- Covers the service opening on top of a robot's connector box and keeps dust and splashes out (IP54).
- Datum: the middle of the machined seat, 87 mm long (x, away from the robot) by 164 mm wide (y).
- The opening is 60 × 134 mm, its middle at x = −3.5.
- Five M4 threads: x = −24.5 and 37.5 at y = ±75, and x = 37.5 at y = 0.
- A rubber gasket, 1.6 mm thick when squeezed, lies between.
- A lug on the turning part of the robot sweeps over the lid, 22 mm above the seat.
- Opened by electricians now and then. 300 a year.

The lid carries nothing; it has to stay flat enough to press the gasket and low enough for the lug. A flat plate of 2 mm steel is low enough, and with a screw in the middle of both long edges it presses the gasket all round (see below). With gasket, plate and 4 mm screw heads it stands 7.6 mm above the seat, so the lug clears it by more than 14 mm. It needs no folded rim, and the part is one laser cut.

The outline is that of the seat, 87 × 164 mm with 4 mm corners, so no edge stands out to catch a sleeve. The holes are 4.5 mm for M4.

With the brief's five screws alone, the plate would span 150 mm on the edge toward the robot. To squeeze the gasket's 11 mm wide strip from 2 to 1.6 mm takes about 9 N per mm of length (0.8 MPa). Under that load the plate would bow by 9 × 150⁴ / (384 × 210 000 × 58) = 1 mm, even if its full width helped and its ends were clamped. That is more than the whole squeeze of 0.4 mm, and would leave the gasket unpressed in the middle of this edge, where dust and splashes can get in. So the lid has a sixth 4.5 mm hole at x = −38.5, y = 0. The base's designer is asked for an M4 thread 8 mm deep in the seat there, and the gasket's designer for a 4.5 mm hole to match. The longest span is then 76 mm, much as on the outer edge. Even if only half the width helps and the corner end is free to tilt, the plate bows there by 9 × 76⁴ / (185 × 210 000 × 29) = 0.27 mm, less than the squeeze, so the gasket stays pressed. The lug has to be turned aside to reach this screw, before the power is locked off and the brake holds it. Steel is three times as stiff as aluminium of the same thickness, which helps, but this edge is the one to watch in the splash test. DC01 rusts, so the lid is painted.

The model, in OpenSCAD:

```openscad
// Box lid. z = 0 is its underside, 1.6 mm above the seat; x and y are the brief's.

$fn = 96;
eps = 0.01;

SHEET = 2;
LID_X = [194, 281];
LID_HALF = 82;
LID_HOLES = [[213, -75], [275, -75], [275, 0], [275, 75], [213, 75], [199, 0]];  // the last keeps the gasket pressed toward the robot
LID = [LID_X[1] - LID_X[0], 2 * LID_HALF];
LID_SCREWS = [for (p = LID_HOLES) [p[0] - (LID_X[0] + LID_X[1]) / 2, p[1]]];
corner = 4;
hole = 4.5;

module rounded_rectangle(size, r) {
    offset(r = r)
        square([size[0] - 2 * r, size[1] - 2 * r], center = true);
}

difference() {
    linear_extrude(height = SHEET)
        rounded_rectangle(LID, corner);
    for (p = LID_SCREWS)
        translate([p[0], p[1], -eps])
            cylinder(d = hole, h = SHEET + 2 * eps);
}
```
